Needed: the left half of a small figure that rides a toy turtle and rocks 12 degrees each way on his toes, 100,000 a year, for indoor play. From the toe's pivot as datum, he stands in two slots of a 0.3 mm sheet crown, both 0.7 mm wide and 5.65 mm left of the middle plane: one 3.4 mm long under the toe, the other 6 mm long and centred 7.1 mm behind the pivot. The crown's top lies 1.2 mm below the pivot at the toe, and 0.5 mm below it at the middle of the rear slot. His fists hold a 0.8 mm cord 4 mm ahead and 25 mm up; at the middle plane he meets a right half with flat ears, 2.6 mm wide, at the back (23 mm behind, 31 mm up) and at the throat (5 mm behind, 34 mm up). He may be 65 mm tall, his own weight must make him lean back, he must not topple forward or come out, and a child may push his head with 10 N, 50 mm up.

A flat figure seen from the side needs only relief, so he is embossed from 0.3 mm DC01 sheet and trimmed to his outline, about 55 mm tall. A rounded edge 1.4 mm high and swellings at head, arm and skirt stiffen him. The leg is set out by 5.5 mm in the same stroke, so that it stands over its slots.

Seat and back lie well behind the toes, which gives the backward lean. A round lug of 2.1 mm radius under the toe rocks in the front slot, and a 2 mm tab below it is bent outward under the crown, loosely, to keep it there.

The heel ends in a hook in the plane of the leg. It meets the crown edge-on, where thin sheet is stiffest, and stops him as he tips forward. A 10 N push puts about 500 / 10.1 / 2 = 25 N on each of the figure's two hooks, which needs a test.

Two ears fold round those of the right half and close the figure.

The model, in CadQuery:

```python
"""Rider left. x points forward, y to his left, z up, from the whole toy's origin: the toe's pivot lies at x = 18.4, z = 51.3, and the middle plane at y = 0."""

import math
import cadquery as cq

TIN = 0.3
RIDER_OUTLINE = [
    (-11.4, 76.8), (-9.4, 79.6), (-6.5, 82.6), (-3.3, 84.4), (-0.5, 87.4), (3.3, 92.7), (6.6, 95.4), (9.6, 96.8), (10.3, 101.6),
    (12.5, 105), (15.9, 106), (19.8, 105.2), (22.5, 102.6), (23.3, 99.4), (22.5, 96.6), (21.3, 94.7), (21, 92.8), (18.8, 91.8),
    (17.1, 90.4), (14.8, 89.4), (14.4, 86.4), (16.8, 83), (19.7, 80.5), (22.2, 78.8), (22.6, 75.5), (19.7, 73.5), (16.7, 74.2),
    (12.5, 77), (10, 78.4), (9.8, 76.2), (12.4, 72.8), (14.2, 69), (14.3, 65), (14.1, 59.8), (15, 56.6), (17.7, 54.7), (19.3, 53),
    (18.2, 51.7), (14, 51.8), (10, 52.5), (8.9, 53.6), (8.8, 55.8), (7.9, 58.7), (6.7, 64.3), (5.4, 67.8), (0.4, 70.2), (-3.9, 72.3), (-8.8, 74.8),
]
RIDER_EDGE = (1.4, 2.4)  # height and width of the rounded edge
RIDER_SWELLS = [  # from, to, radius, height
    ((16.5, 99), (16.5, 97.5), 7, 1.4),  # head
    ((6.5, 90), (1, 81), 6.5, 0.8),  # back
    ((8.5, 89), (11, 82.5), 3.6, 1.5),  # upper arm
    ((11, 82.5), (19.5, 77), 3.4, 1.0),  # forearm and fist
    ((-4, 78.5), (6, 73.5), 6, 1.2),  # skirt
    ((10, 69), (11.5, 56), 3.8, 0.6),  # shin
]
RIDER_SHEET, RIDER_MESH = (-15, 45, 42, 63), 0.5  # x, z, width and height of the embossed sheet; step of its sections
LEG_SPLAY, SPLAY_FROM, SPLAY_OVER, SPLAY_LEAN = 5.5, 75, 16, 0.1
RIDER_EARS = [((-4.3, 82.5), 122), ((13.5, 85.8), 20)]  # at the back and the throat: place, direction; each is folded flush, on a flat land
EAR_WIDTH, EAR_LENGTH, EAR_LAND = 2.6, 1, 1.5
REIN, HAND, KNOT = 0.8, (22.6, 76), (20, 73.4)  # the rein runs between the fists from HAND to its KNOT
FOOT_PIVOT, FOOT_LUG = (18.4, 51.3), 2.1  # a round lug under each toe rocks in a slot of the crown
TOE_TAB_WIDTH, TOE_TAB_DROP, TOE_TAB_FOLD = 2, 2.8, 2  # its fold keeps the lug in the slot
HEEL_HOOK = [(9.2, 53.6), (9.4, 48.4), (7.2, 47.9), (7.4, 46.6), (8.4, 45.9), (11.7, 46.7), (13.1, 49.3), (13.1, 53.6)]


def bell(distance, width, power=2):
    return math.exp(-abs(distance / width) ** power)


def ease(t):
    t = min(max(t, 0), 1)
    return t * t * (3 - 2 * t)


def to_segment(p, a, b):
    dx, dz = b[0] - a[0], b[1] - a[1]
    t = min(max(((p[0] - a[0]) * dx + (p[1] - a[1]) * dz) / (dx * dx + dz * dz), 0), 1)
    return math.hypot(p[0] - a[0] - t * dx, p[1] - a[1] - t * dz)


def polar(radius, angle, centre=(0, 0)):
    return (centre[0] + radius * math.cos(math.radians(angle)), centre[1] + radius * math.sin(math.radians(angle)))


def rider_outline():
    """The figure as a flat face, looking up."""
    return cq.Workplane("XY").spline(RIDER_OUTLINE, periodic=True, makeWire=True).extrude(-1).faces(">Z")


def rider_relief():
    """Rows of (x, y, z) on the inside of the left half: the figure is embossed from flat sheet, and its leg is set outward."""
    edge = [p.toTuple()[:2] for p in rider_outline().edges().val().positions([i / 200 for i in range(200)])]
    sides = list(zip(edge, edge[1:] + edge[:1]))
    rows = []
    for z in (RIDER_SHEET[1] + RIDER_MESH * j for j in range(round(RIDER_SHEET[3] / RIDER_MESH) + 1)):
        cuts = [a[0] + (z - a[1]) * (b[0] - a[0]) / (b[1] - a[1]) for a, b in sides if (a[1] > z) != (b[1] > z)]
        close = [(a, b) for a, b in sides if abs(a[1] - z) < 2 * RIDER_EDGE[1]]
        row = []
        for x in (RIDER_SHEET[0] + RIDER_MESH * i for i in range(round(RIDER_SHEET[2] / RIDER_MESH) + 1)):
            y = LEG_SPLAY * ease((SPLAY_FROM - SPLAY_LEAN * x - z) / SPLAY_OVER)
            if sum(c > x for c in cuts) % 2:
                inside = min(*(to_segment((x, z), a, b) for a, b in close), *(math.dist((x, z), polar(EAR_LENGTH / 2, angle, at)) - EAR_LAND for at, angle in RIDER_EARS))
                swell = sum((h * bell(to_segment((x, z), a, b), r * 0.85, 3)) ** 4 for a, b, r, h in RIDER_SWELLS) ** 0.25
                y += RIDER_EDGE[0] * ease((inside - 0.2) / RIDER_EDGE[1]) + swell * ease((inside - 0.2) / (1.8 * RIDER_EDGE[1]))
            row.append((x, max(y, 0.6 * REIN * bell(to_segment((x, z), HAND, KNOT), 1.5 * REIN, 3)), z))
        rows.append(row)
    return rows


def rider_lines(rows, wall):
    """Sections through the relief, on its inside or with wall on its outside."""
    lines = []
    for j, row in enumerate(rows):
        points = []
        for i, (x, y, z) in enumerate(row):
            a, b, c, d = row[max(i - 1, 0)], row[min(i + 1, len(row) - 1)], rows[max(j - 1, 0)][i], rows[min(j + 1, len(rows) - 1)][i]
            points.append(cq.Vector(x, y + wall * math.hypot(1, (b[1] - a[1]) / (b[0] - a[0]), (d[1] - c[1]) / (d[2] - c[2])), z))
        lines.append(cq.Edge.makeSpline(points, parameters=[float(i) for i in range(len(points))]))
    return lines


def rider_sheet():
    rows = rider_relief()
    sections = [
        cq.Wire.assembleEdges([
            a,
            cq.Edge.makeLine(a.endPoint(), b.endPoint()),
            b,
            cq.Edge.makeLine(b.startPoint(), a.startPoint()),
        ])
        for a, b in zip(rider_lines(rows, 0), rider_lines(rows, TIN))
    ]
    return cq.Workplane(obj=cq.Solid.makeLoft(sections))


def rider_figure():
    """The outline to which the left half is trimmed, with its ears, toe tab and heel hook, as a prism."""
    outline = cq.Sketch().face(cq.Compound.makeCompound(rider_outline().vals()))
    for at, angle in RIDER_EARS:
        outline = (
            outline
            .push([polar(0.75, angle, at)]).rect(3.5, EAR_WIDTH, angle=angle, mode="s").reset()
            .push([polar((EAR_LENGTH - 1) / 2, angle, at)]).rect(1 + EAR_LENGTH, EAR_WIDTH, angle=angle).reset()
            .clean()
        )
    outline = (
        outline
        .push([FOOT_PIVOT]).circle(FOOT_LUG).reset()
        .push([(FOOT_PIVOT[0], FOOT_PIVOT[1] - TOE_TAB_DROP / 2)]).rect(TOE_TAB_WIDTH, TOE_TAB_DROP).reset()
        .clean()
    )
    hook = cq.Workplane("XZ", origin=(0, -2, 0)).polyline(HEEL_HOOK).close().extrude(-14)
    return cq.Workplane("XZ", origin=(0, -2, 0)).placeSketch(outline).extrude(-14).union(hook)


# the left half, embossed toward +y
half = rider_figure().intersect(rider_sheet())

# the toe tab is bent outward under the crown
half = half.union(
    cq.Workplane("XY", origin=(FOOT_PIVOT[0], LEG_SPLAY + TIN / 2, FOOT_PIVOT[1] - TOE_TAB_DROP - 0.02))
    .box(TOE_TAB_WIDTH - 0.1, TOE_TAB_FOLD, TIN, centered=(True, False, False))
)

for at, angle in RIDER_EARS:  # each ear is folded round that of the right half
    c, s = polar(1, angle)
    tip = EAR_LENGTH + TIN / 2
    fold = (
        cq.Workplane(cq.Plane(origin=(at[0], 0, at[1]), xDir=(c, 0, s), normal=(-s, 0, c)))
        .polyline([
            (tip - EAR_LENGTH, -2 * TIN),
            (tip, -2 * TIN),
            (tip, 2 * TIN / 3),
            (EAR_LENGTH - 0.3, 2 * TIN / 3),
            (EAR_LENGTH - 0.3, 0.05),
            (EAR_LENGTH - 0.1, 0.05),
            (EAR_LENGTH - 0.1, -TIN),
            (tip - EAR_LENGTH, -TIN),
        ])
        .close()
        .extrude(EAR_WIDTH / 2 - 0.05, both=True)
    )
    half = half.union(fold)

result = half
```
